A toothed belt moves a robot's head. Its drive pulley needs a shaft that runs in two bearings and is turned by a coupling.

Positions are along the axis, from the inner face of the rear bearing:
- Rear bearing 6202 (15 x 35 x 11), from 0 to 11 mm behind. Its housing is closed 13 mm behind.
- Front bearing 6202, from 34 to 45 mm in front.
- Pulley: bore 20 H7 with a 6 mm keyway, 30 mm long, centred 16.5 mm in front.
- Coupling hub: bore 12 with a 4 mm keyway, from 51 to 70 mm in front.
- The gearbox's shaft ends 83 mm in front.

Peak torque is 15.3 N m, reversing, at up to 525 rpm. The bearings' inner rings turn with the shaft. Twelve are needed each year.

The bores set the steps: 12 mm for the hub, 15 for the bearings and 20 for the pulley. The 20 mm seat fills the 34 mm between the bearings, so its two ends are their shoulders.

The inner rings turn with the shaft, so both journals are ground to 15.01 mm for a tight fit. The pulley seat is 20.045 mm, a press fit in H7, so that the reversing torque can't work the key loose.

The shaft is turned from 303, which cuts cleanly and needs no coating on its fits. Both keyseats are milled from the same side.

The weakest place is the 12 mm end, where the 2.5 mm deep keyseat leaves 9.5 mm: 16 x 15,300 / (π x 9.5³) = 91 MPa in shear, below this steel's limit of roughly 140.

The shaft is 84 mm long and ends 10 mm short of the gearbox's shaft. Small chamfers at both ends help assembly.

The part in CadQuery (millimetres):

```python
"""Pulley shaft."""

import cadquery as cq

LEAD_IN = 0.5
BEARING_BORE = 15
BEARING_W = 11
GEARBOXES = {60: (40, 52, 5, 14, 35, 5, 71), 80: (60, 70, 6, 20, 48, 6, 90)}
HUB_L = 19
SPIDER_L = 13
STUB_D = 12
STUB_KEY = 4
STUB_KEY_L = 18
Y_ADAPTER_L = 28
BEAM_D = 90
PULLEY_BORE = 20
PULLEY_KEY = 6
Y_BELT_Y = -16.5
Y_POCKET = 34


def turned(outline):
    """A closed outline of (radius, z), revolved about z."""
    return cq.Workplane("XZ").polyline(outline).close().revolve(360, (0, 0, 0), (0, 1, 0))


def key(size, shaft, z, length):
    """A DIN 6885 A key, or its seat, on the +y side of a shaft along z."""
    plane = cq.Plane(origin=(0, shaft / 2 - size / 2 - 0.5, z), xDir=(0, 0, 1), normal=(0, 1, 0))
    return cq.Workplane(plane).slot2D(length, size).extrude(size)


def stepped(start, *steps):
    """The outline of a shaft from z = start through (diameter, end) steps, with a lead-in at each end."""
    line, z = [], start
    for d, end in steps:
        line += [(d / 2, z), (d / 2, end)]
        z = end
    (first, _), (last, _) = line[0], line[-1]
    return [(0, start), (first - LEAD_IN, start), (first, start + LEAD_IN), *line[1:-1], (last, z - LEAD_IN), (last - LEAD_IN, z), (0, z)]


STUB_KEY_Y = GEARBOXES[60][4] + SPIDER_L + HUB_L / 2 - BEAM_D - Y_ADAPTER_L
JOURNAL = BEARING_BORE + 0.01
PULLEY_SEAT = PULLEY_BORE + 0.045
PULLEY_SHAFT = stepped(STUB_KEY_Y - HUB_L / 2 - 3, (STUB_D, STUB_KEY_Y + HUB_L / 2), (JOURNAL, -Y_POCKET), (PULLEY_SEAT, 0), (JOURNAL, BEARING_W))

result = (
    turned(PULLEY_SHAFT)
    .cut(key(PULLEY_KEY, PULLEY_BORE, Y_BELT_Y, 20))
    .cut(key(STUB_KEY, STUB_D, STUB_KEY_Y, STUB_KEY_L))
)
```
